At the rear end of a drone's tail cone, 100 a year, a piece must join two thin shells to the 77 mm disc that carries the pusher motor. Measured from the cone's end face on the motor's axis, four M3 screws stand at 34 mm radius, at 45° to the vertical, and two further screws through each shell, 2.2 x 6.5 mm tapping screws at about the same angles, point inward 15 mm ahead of the face; the shells leave a nearly round opening about 77 mm across. The motor brings 3 N·m and up to about 100 N of forward thrust, and a controller sled whose lower corners reach 26.3 mm from the axis must slide through, at -15 to 50 °C.

The outside is not quite round and tapers with the cone, and screws come from two directions. Sintered PA12 makes that in one piece without a tool.

The ring is 20 mm long with a 70 mm bore, which leaves about 3.6 mm of wall at the thinnest place. It is bonded to both shells, and thrust presses the disc against its end.

Four columns of 10 mm diameter run the full length at the screw positions. Each takes a brass M3 insert in a 4 mm hole, 8 mm deep. The screws through the shells enter the same columns 15 mm in, clear of the inserts, in 1.75 mm pilot holes.

The columns reach in to a radius of 29 mm, so the sled passes with 2.7 mm to spare. The motor's torque puts only 3,000 / (4 × 34) = 22 N on each screw.

The model, in FreeCAD:

```python
"""Motor ring.

Drawn in the aircraft's coordinates, x forward and z up: the cone's end face is x = -1055, and the motor's axis is y = 0, z = 268.
"""

import math
import FreeCAD as App
import Part
from FreeCAD import Vector

HULL_WALL = 1.2
GLUE = 0.15  # bond line
HULL_ROOM = HULL_WALL + GLUE
DRAFT = 1.5
SMALL_PILOT = 1.75
HULL = [  # x, half width, bottom, top
    (-1055, 40, 228, 308), (-980, 42, 222, 308), (-900, 43, 217, 308), (-750, 43, 216, 308), (-600, 46, 212, 320), (-450, 56, 199, 339),
    (-300, 74, 181, 359), (-150, 98, 170, 379), (0, 119, 166, 394), (150, 130, 163, 400), (300, 131, 162, 391), (420, 121, 169, 369),
    (520, 98, 187, 336), (590, 66, 208, 303), (635, 35, 224, 274), (660, 13, 233, 257)]
HULL_FULLNESS = 2.25
TAIL_END = HULL[0][0]
THRUST_Z = 268
FIREWALL = 3
FIREWALL_SCREW_R = 34
MOTOR_RING, RING_SCREW_X = (20, 70), -1040  # length, bore


def steps(a, b, count):
    return [a + (b - a) * k / count for k in range(count + 1)]


def slopes(rows):
    rates = [[(v - u) / (b[0] - a[0]) for u, v in zip(a[1:], b[1:])] for a, b in zip(rows, rows[1:])]
    return [[2 * p * q / (p + q) if p * q > 0 else 0 for p, q in zip(before, after)] for before, after in zip(rates[:1] + rates, rates + rates[-1:])]


def through(rows, x):
    """The row at x, on curves that pass through the rows and never overshoot them."""
    k = min(max(sum(row[0] <= x for row in rows) - 1, 0), len(rows) - 2)
    h = rows[k + 1][0] - rows[k][0]
    t, slope = (x - rows[k][0]) / h, slopes(rows)
    if not 0 <= t <= 1:
        return [a + t * (b - a) for a, b in zip(rows[k][1:], rows[k + 1][1:])]
    return [(1 - t) ** 2 * ((1 + 2 * t) * a + t * h * p) + t * t * ((3 - 2 * t) * b + (t - 1) * h * q) for a, b, p, q in zip(rows[k][1:], rows[k + 1][1:], slope[k], slope[k + 1])]


def spline(points, first, final):
    """A cubic spline through the points at the parameters 0, 1, 2..., with the given derivatives at its ends."""
    last = len(points) - 1
    factors, ways = [0.0], [first]
    for k in range(1, last):
        pivot = 4 - factors[-1]
        ways.append(((points[k + 1] - points[k - 1]) * 3 - ways[-1]) * (1 / pivot))
        factors.append(1 / pivot)
    ways.append(final)
    for k in range(last - 1, 0, -1):
        ways[k] = ways[k] - ways[k + 1] * factors[k]
    before = [p - w * (1 / 3) for p, w in zip(points, ways)]
    after = [p + w * (1 / 3) for p, w in zip(points, ways)]
    poles = [points[0], after[0], *(before[k] * 2 - after[k - 1] for k in range(1, last)), before[last], points[last]]
    curve = Part.BSplineCurve()
    curve.buildFromPolesMultsKnots(poles, [4] + [1] * (last - 1) + [4], [float(k) for k in range(last + 1)], False, 3)
    return curve.toShape()


class Body:
    """A streamlined body along x: rows of half width, bottom and top; its halves part at y = 0."""

    def __init__(self, rows, fullness):
        self.rows, self.n = rows, fullness

    def _skin(self, x, angle):
        half, low, high = through(self.rows, x)
        reach = (abs(math.sin(angle)) ** self.n + abs(math.cos(angle)) ** self.n) ** (-1 / self.n)
        y = half * reach * math.sin(angle)
        return Vector(x, y, (low + high) / 2 - ((high - low) / 2 - math.tan(math.radians(DRAFT)) * y) * reach * math.cos(angle))

    def point(self, x, angle, inset=0.0):
        """On the left flank, at an angle from the keel, so far under the skin."""
        around = self._skin(x, angle + 0.01) - self._skin(x, angle - 0.01)
        inward = Vector(0, -around.z, around.y).normalize()
        taper = (self._skin(x + 1, angle) - self._skin(x - 1, angle)).dot(inward) / 2
        p = self._skin(x, angle) + inward * (inset * math.hypot(1, taper))
        return Vector(x, p.y if 0.001 < angle < math.pi - 0.001 else 0, p.z)

    def seat(self, x, angle):
        """A place on the left flank, and the direction out of it."""
        along, around = self._skin(x + 1, angle) - self._skin(x - 1, angle), self._skin(x, angle + 0.01) - self._skin(x, angle - 0.01)
        return self._skin(x, angle), around.cross(along).normalize()

    def flank(self, x, inset=0.0, side=1, down=False):
        points = [self.point(x, a, inset) for a in steps(0, math.pi, 14)]
        lean = math.tan(math.radians(DRAFT))
        ways = [Vector(0, side, lean) * (points[1] - points[0]).Length, Vector(0, -side, lean) * (points[-1] - points[-2]).Length]
        points = [Vector(p.x, side * max(p.y, 0), p.z) for p in points]
        if down:
            points, ways = points[::-1], [ways[1] * -1, ways[0] * -1]
        return spline(points, *ways)

    def ring(self, x, inset=0.0):
        return Part.Wire([self.flank(x, inset), self.flank(x, inset, -1, True)])

    def solid(self, x0, x1, inset=0.0):
        return Part.makeLoft([self.ring(x, inset) for x in steps(x0, x1, 3)], True)


hull = Body(HULL, HULL_FULLNESS)
FORWARD = Vector(1, 0, 0)
FIREWALL_AT = Vector(TAIL_END - FIREWALL / 2, 0, THRUST_Z)


def firewall_rods(start, length, d):
    """One rod along x at each of the firewall's four screws."""
    top = Part.makeCylinder(d / 2, length, FIREWALL_AT + Vector(start, 0, FIREWALL_SCREW_R), FORWARD)
    return [top.rotated(FIREWALL_AT, FORWARD, 45 + 90 * k) for k in range(4)]


def ring_pilots():
    """All the left ones, then all the right ones."""
    left = []
    for angle in (45, 135):
        origin, out = hull.seat(RING_SCREW_X, math.radians(angle))
        left.append(Part.makeCylinder(SMALL_PILOT / 2, 8, origin + out * 0.05, out * -1))
    return left + [pilot.mirror(Vector(0, 0, 0), Vector(0, 1, 0)) for pilot in left]


def make_motor_ring():
    length, bore = MOTOR_RING
    room = Part.makeCylinder(bore / 2, length + FIREWALL, FIREWALL_AT, FORWARD).rotated(FIREWALL_AT, FORWARD, 45)
    room = room.cut(firewall_rods(-1, 2 * length + 1, 10))
    part = hull.solid(TAIL_END, TAIL_END + length, HULL_ROOM)
    part = part.cut(room)
    part = part.cut(firewall_rods(0, FIREWALL / 2 + 8, 4))
    return part.cut(ring_pilots())


result = make_motor_ring()
Part.show(result)
```
